A removable arm slides into a socket, and this catch keeps it from being pulled out by a handling load of about 100 N until a finger lifts the catch. The arm's underside is 31.75 mm wide, of which the middle 25.75 mm is flat; the socket's floor is 2.28 mm thick, its upper face lies 5.9 mm below the arm, and the catch must drop behind the floor's end. The arm's underside has two 4.1 mm holes for the catch, 60.5 and 74.5 mm from that end. It is pressed and released at every set-up, in dust and damp, and 4,800 are made a year.

A strip that is both spring and catch needs no pivot. I choose stainless spring steel 301, 0.76 mm thick and 20 mm wide. It needs no coat, which would wear off where it snaps.

The strip lies flat on the arm for 32 mm, with two 4.1 mm rivet holes, and then slopes down over 50 mm. Its end is split in three. Two 6 mm prongs stop 0.5 mm short of the floor's end, at half its thickness. The 6 mm finger between them runs 5 mm further and lies on the floor, which sets the prongs' height. The bend is formed a little too far, so that the finger presses.

A pull on the arm pushes the prongs down, not out. Lifting them 1.5 mm to release adds only 1.5 x 190,000 x 0.76 x 1.5 / 50² = 130 MPa.

The part in OpenSCAD (millimetres):

```openscad
/*
Spring tab. Its finger presses on the socket's floor, and so holds the two prongs square to the floor's edge.

x runs from the riveted end toward the floor's end, which lies at x = 82.5; y points up, and is 0 at the arm's underside.
*/

$fn = 96;

T_SOCKET = 2.28;
T_LUG = 4.76;
T_TAB = 0.76;
HEM_R = 3.5;
SOCKET_DROP = HEM_R + T_LUG / 2;  // from the crossarm to the socket's floor
TAB_L = 82;
TAB_W = 20;
TAB_ROOT = 32;
TAB_RIVETS = [8, 22];
RIVET_HOLE = 4.1;
FINGER_W = 6;
FINGER_L = 5;
FINGER_SLIT = 1;

BEND_STEPS = 8;  // facets along a bend
eps = 0.01;

function heading(a, b) = atan2(b.y - a.y, b.x - a.x);

// Point moved to the left of a heading.
function beside(point, angle, distance) =
    point + distance * [-sin(angle), cos(angle)];

// Point moved forward on a heading.
function along(point, angle, distance) =
    point + distance * [cos(angle), sin(angle)];

// Sheet folded along z; middle: the corners of its middle line, r: the inside radius.
module folded(middle, t, r, length) {
    start = middle[0];
    bend = middle[1];
    end = middle[2];
    h1 = heading(start, bend);
    h2 = heading(bend, end);
    side = sign(h2 - h1);
    half = side * t / 2;  // toward the inside of the bend
    centre = beside(bend, (h1 + h2) / 2, side * (r + t / 2) / cos((h2 - h1) / 2));
    inside = [for (i = [0 : BEND_STEPS])
        beside(centre, h1 + (h2 - h1) * i / BEND_STEPS, -side * r)];
    outside = [for (i = [BEND_STEPS : -1 : 0])
        beside(centre, h1 + (h2 - h1) * i / BEND_STEPS, -side * (r + t))];

    linear_extrude(height = length)
        polygon(concat(
            [beside(start, h1, half)], inside, [beside(end, h2, half)],
            [beside(end, h2, -half)], outside, [beside(start, h1, -half)]
        ));
}

root = [TAB_ROOT, -T_TAB / 2];
tip = [TAB_L, -SOCKET_DROP - T_SOCKET / 2];
level = T_TAB / 2 - SOCKET_DROP;
slope = heading(root, tip);
knee = [TAB_ROOT + (level - root.y) / tan(slope), level];
lance = along(knee, slope, -4);

module slot() {
    width = FINGER_W + 2 * FINGER_SLIT;
    translate([lance.x, lance.y, TAB_W / 2])
        rotate([0, 0, slope])
            translate([0, -T_TAB, -width / 2])
                cube([TAB_L, 2 * T_TAB, width]);
}

// Its start reaches eps into the tab.
module finger() {
    translate([0, 0, (TAB_W - FINGER_W) / 2])
        folded([along(lance, slope, -eps), knee, [TAB_L + FINGER_L, level]], T_TAB, 4, FINGER_W);
}

module rivet_holes() {
    for (x = TAB_RIVETS)
        translate([x, 0, TAB_W / 2])
            rotate([90, 0, 0])
                cylinder(d = RIVET_HOLE, h = 2 * (T_TAB + eps), center = true);
}

module tab() {
    difference() {
        union() {
            difference() {
                folded([[0, root.y], root, tip], T_TAB, 4, TAB_W);
                slot();
            }
            finger();
        }
        rivet_holes();
    }
}

tab();
```
